Two neighbouring rows of four battery cells are to be joined in series by this conductor, through which the motors draw up to 47 A in short peaks, and which is welded to every cell. From its middle, the cells stand at x ±17, y ±17 and ±51, one row showing 14 mm buttons and the other flat can ends in the same plane. The plastic holder leaves channels 22.6 mm wide and 140 long over each row and 12.6 mm wide across at y 0 and ±34, all 1.5 mm deep, and a cover lies flat over them; a 1.2 mm sense wire must also be soldered on, away from the welds, and leaves between the cells through one of the holder's 11 mm holes at x 0, y 0 and ±34. A year's robots take 75.

Current only has to cross from one row to the next, so the part is a ladder: two strips 22 x 124 mm, 34 mm apart, and three rungs 12 mm wide. The gaps between the rungs leave room for the holder's lips, which carry the cover.

Copper of 0.5 mm is thin enough to weld by laser and stays 1 mm below the lips. Shared evenly, 47 A is 16 A in each rung of 6 mm², or 2.6 A/mm². An outer rung can never carry more than two cells' share, 23.5 A or 3.9 A/mm², which is fine for short peaks.

The rungs lie between the cells and over the holder's holes, so a sense wire soldered there is clear of the welds and its joint has room. The wire goes on the side toward the cells, before the ladder is laid in: afterwards the rung covers the hole, and the 1 mm left under the cover is too low for the wire. The ladder is laser-cut flat, with 4 mm corners on the strips, and has the 0.3 mm a side that the channels leave.

The part in CadQuery (millimetres):

```python
"""Cell bridge. Joins two rows of cells in series; the balance wire is soldered to a rung."""

import cadquery as cq

SIDES = (1, -1)
CELL_PITCH = 34
BUS_T = 0.5
BUS_W = 22
RUNGS, RUNG_W = [k * CELL_PITCH for k in (-1, 0, 1)], 12  # between the rows of cells

bridge = (
    cq.Workplane("XY")
    .pushPoints([(s * CELL_PITCH / 2, 0) for s in SIDES])
    .box(BUS_W, 3 * CELL_PITCH + BUS_W, BUS_T, centered=(True, True, False))
    .edges("|Z")
    .fillet(4)
)

rungs = (
    cq.Workplane("XY")
    .pushPoints([(0, y) for y in RUNGS])
    .rect(CELL_PITCH, RUNG_W)
    .extrude(BUS_T)
)

result = bridge.union(rungs)
```
